The switch and sockets at a robot's tail sit on one removable plate: a main switch with an M30 neck and flats 27 mm apart, four M16 sockets, whose screw caps are turned by hand, and one M16 push button, all five with flats 14 mm apart; 200 plates a year. It lies in a recess 189 × 105 mm inside, open to rain, on a foam gasket with 2 mm spacers round six M4 screws at x 0 and ±83, y ±41 from the centre. Behind it the wall has a 146 × 62 mm window, which the fittings' nuts must pass: 40 mm across corners for the switch, 22 mm for the others; the switch's front flange is 42 mm across.

Nothing here needs a bend, so it is a flat laser-cut blank of 2 mm 5052, tumbled and painted. At 184 × 100 mm it leaves 2.5 mm all round in the recess and covers the gasket fully.

The switch goes to one side, at x −48. Its nut then ends at −68, inside the window's edge at −73, and its flange stays 15 mm clear of the nearest socket. Four M16 holes form a square of 30 mm pitch at x −4 and 26, y ±15, which leaves room for fingers between the caps. The fifth is alone at x 56, where its nut still passes the window.

Every hole follows its fitting's flats with 0.2 mm of play, 30.2 by 27.2 mm and 16.2 by 14.2 mm. Without them, turning the switch or a tight cap would twist the fitting and its cables. The screw holes are 4.5 mm.

The part in CadQuery (millimetres):

```python
"""Connector plate."""

import cadquery as cq

SHEET = 2
PANEL_HOLE, LAMP_HOLE, SWITCH_HOLE = 16, 8, 30  # standard panel threads
PANEL_FLATS, PANEL_PLAY = {PANEL_HOLE: 14, LAMP_HOLE: 7, SWITCH_HOLE: 27}, 0.2  # two flats keep each from turning
PLATE_L = 184
PLATE_H = 100
PLATE_SCREWS = [(x, j * 41) for x in (-83, 0, 83) for j in (-1, 1)]
SWITCH_AT = (-48, 0)
PLATE_PORTS = {"48 V": (-4, 15), "12 V": (-4, -15), "can": (26, -15), "24 V inlet": (26, 15), "release": (56, 0)}
CLEAR = {3: 3.4, 4: 4.5, 5: 5.5, 6: 6.6, 8: 9}


def panel_holes(d, places, depth):
    """Holes with two flats for panel parts of thread d."""
    flats = cq.Workplane("XY").rect(2 * d, PANEL_FLATS[d] + PANEL_PLAY).extrude(depth)
    hole = cq.Workplane("XY").circle((d + PANEL_PLAY) / 2).extrude(depth).intersect(flats).val()
    return cq.Workplane("XY").pushPoints(places).eachpoint(lambda loc: hole.moved(loc), combine=True)


plate = (
    cq.Workplane("XY")
    .rect(PLATE_L, PLATE_H)
    .extrude(SHEET)
    .edges("|Z")
    .fillet(6)
    .faces(">Z")
    .workplane(origin=(0, 0, SHEET))
    .pushPoints(PLATE_SCREWS)
    .hole(CLEAR[4])
    .cut(panel_holes(SWITCH_HOLE, [SWITCH_AT], SHEET))
    .cut(panel_holes(PANEL_HOLE, list(PLATE_PORTS.values()), SHEET))
)

result = plate
```
